Customers bolt their grippers to this part, which turns at the bottom of a picking robot, carries 200 N and passes on 16 N m at the peak; the gripper side is ISO 9409-1-31.5-4-M5. Measured down from a 17 mm shoulder on the drive spindle, a 14 mm shaft with a 5 × 28 mm parallel key runs for 30.5 mm and ends in a thread, on which a nut with a 19 mm collar pulls the part up. The nut is 17 mm long: 2 mm of collar, then a body 14 mm across with a port for the gripper's hose in its end. A fixed housing 52 mm across ends 1 mm above the shoulder; in its underside is a zeroing notch, 4 mm wide and 2 deep, which at the tool's zero lies 90° anticlockwise from the key, seen from above. The area is hosed down daily, and 200 are needed a year.

The key sets the thickness. It stands 2 mm out of the shaft and bears over 23 mm, so 16 N m presses with 16 / 0.007 / (2 × 23) = 50 MPa. That is acceptable in 6061; half the length would more than double it. The bore is therefore 31 mm long, just over the shaft's 30.5, so the nut clamps the flange and not the shaft's end.

I turn it from bar, broach the keyway and anodise it. The flange is 68 mm across and 31 thick. A neck, 23 mm across and 7 high, meets the spindle's shoulder and leaves an 8 mm gap under the housing that a hose can rinse. The keyway has to be open at the neck's top, where the key enters. It reaches 9.3 mm from the axis and the shoulder covers only 8.5, so an empty keyway would let water in through a slot 5 mm wide and 0.8 high, and the nut's collar all but shuts the other end. I therefore have the whole keyway, 5 × 2.3 mm beside the shaft, filled round the key with food-grade silicone at assembly. The key pushes the silicone ahead of it, so the fitter also lays a bead on the shaft between key and shoulder. What comes out at the lower end he wipes off before the nut goes on, so that none stays on the thread or under the collar. Once the nut is tight, he wipes the surplus off flush with the neck's top, so that none bridges the 1 mm to the housing, and leaves the silicone to set for a day before the first wash. Whenever the flange has been off, the keyway is cleaned and filled afresh.

Below, the standard 20 mm recess is 7 deep and also takes the nut's collar. That leaves 5 mm for a gripper's spigot, and the nut's body stands 10 mm out of the face, so customers must be told that a gripper needs a 15 mm hole through its middle. Four M5 threads and a 5 mm dowel hole complete the pattern. A notch in the top face takes the zeroing key.

The model, in OpenSCAD:

```openscad
// Tool flange. Z points up; its origin lies 36 mm above the spindle's shoulder.

$fn = 96;
eps = 0.01;

ZERO_NOTCH = [4, 2];  // width, depth: at an axis's zero two of these face each other, and one flat gauge key slides into both
TOOL_NOTCH_R = 19;
SWIVEL_Z = -35;
SPINDLE_END_D = 14;
TOOL_NECK_Z = SWIVEL_Z - 1;
TOOL_KEY = [5, 28];  // width, length: 26 MPa on the flange at rated torque, 50 at peak
TOOL_D = 68;
TOOL_NECK_D = 23;
TOOL_TOP_Z = -43;
TOOL_Z = -74;
// ISO 9409-1-31.5-4-M5
TOOL_PCD = 31.5;
TOOL_RECESS_D = 20;
TOOL_RECESS_H = 7;
PITCH = 0.8;
TAP_DRILL = 4.2;
TOOL_THREAD = [5, 10];  // diameter, depth
TOOL_DOWEL = [5, 8];
KEY_DEPTH = 3;

function polar(radius, azimuth) = radius * [cos(azimuth), sin(azimuth)];

function circle_of(count, diameter, start = 0) =
    [for (i = [0 : count - 1]) polar(diameter / 2, start + 360 * i / count)];

TOOL_BOLTS = circle_of(4, TOOL_PCD, 45);

// Half of a round piece's section, from corners [diameter, z] or [diameter, z, chamfer].
function half_section(corners) =
    let (n = len(corners))
    [for (i = [0 : n - 1])
        let (c = corners[i], here = [c[0] / 2, c[1]])
        each len(c) < 3 ? [here] :
            [for (j = [i + n - 1, i + 1])
                let (other = corners[j % n], side = [other[0] / 2, other[1]] - here)
                here + side * c[2] / norm(side)]];

// Plain holes that go up into the face at z.
module holes(z, points, d, depth) {
    for (p = points)
        translate([p[0], p[1], z - eps])
            cylinder(d = d, h = depth + eps);
}

// Blind threads, drilled three pitches deeper.
module tapped(z, points, size, depth) {
    holes(z, points, size, depth);
    holes(z, points, TAP_DRILL, depth + 3 * PITCH);
}

function keyway_reach(width, bore) = bore / 2 + width - KEY_DEPTH + 0.3;

module keyway(width, bore, z0, z1) {
    translate([0, -width / 2, z0 - eps])
        cube([keyway_reach(width, bore), width, z1 - z0 + 2 * eps]);
}

// Runs in along the face at z, from a round rim to the inner radius.
module zero_notch(z, azimuth, rim, inner) {
    width = ZERO_NOTCH[0];
    depth = ZERO_NOTCH[1];
    translate([0, 0, z - depth])
        rotate(azimuth)
            linear_extrude(depth + eps)
                hull()
                    for (x = [inner, 2 * rim - inner])
                        translate([x, 0])
                            circle(d = width);
}

floor_z = TOOL_Z + TOOL_RECESS_H;

difference() {
    rotate_extrude()
        polygon(half_section([
            [TOOL_RECESS_D, TOOL_Z, 0.5],
            [TOOL_D, TOOL_Z, 0.8],
            [TOOL_D, TOOL_TOP_Z, 0.8],
            [TOOL_NECK_D, TOOL_TOP_Z],
            [TOOL_NECK_D, TOOL_NECK_Z, 0.5],
            [SPINDLE_END_D, TOOL_NECK_Z, 0.3],
            [SPINDLE_END_D, floor_z],
            [TOOL_RECESS_D, floor_z]
        ]));
    keyway(TOOL_KEY[0], SPINDLE_END_D, floor_z, TOOL_NECK_Z);  // the key enters from the top; food-grade silicone fills the rest at assembly
    zero_notch(TOOL_TOP_Z, 90, TOOL_D / 2, TOOL_NOTCH_R);
    tapped(TOOL_Z, TOOL_BOLTS, TOOL_THREAD[0], TOOL_THREAD[1]);
    holes(TOOL_Z, [polar(TOOL_PCD / 2, 0)], TOOL_DOWEL[0], TOOL_DOWEL[1]);
}
```
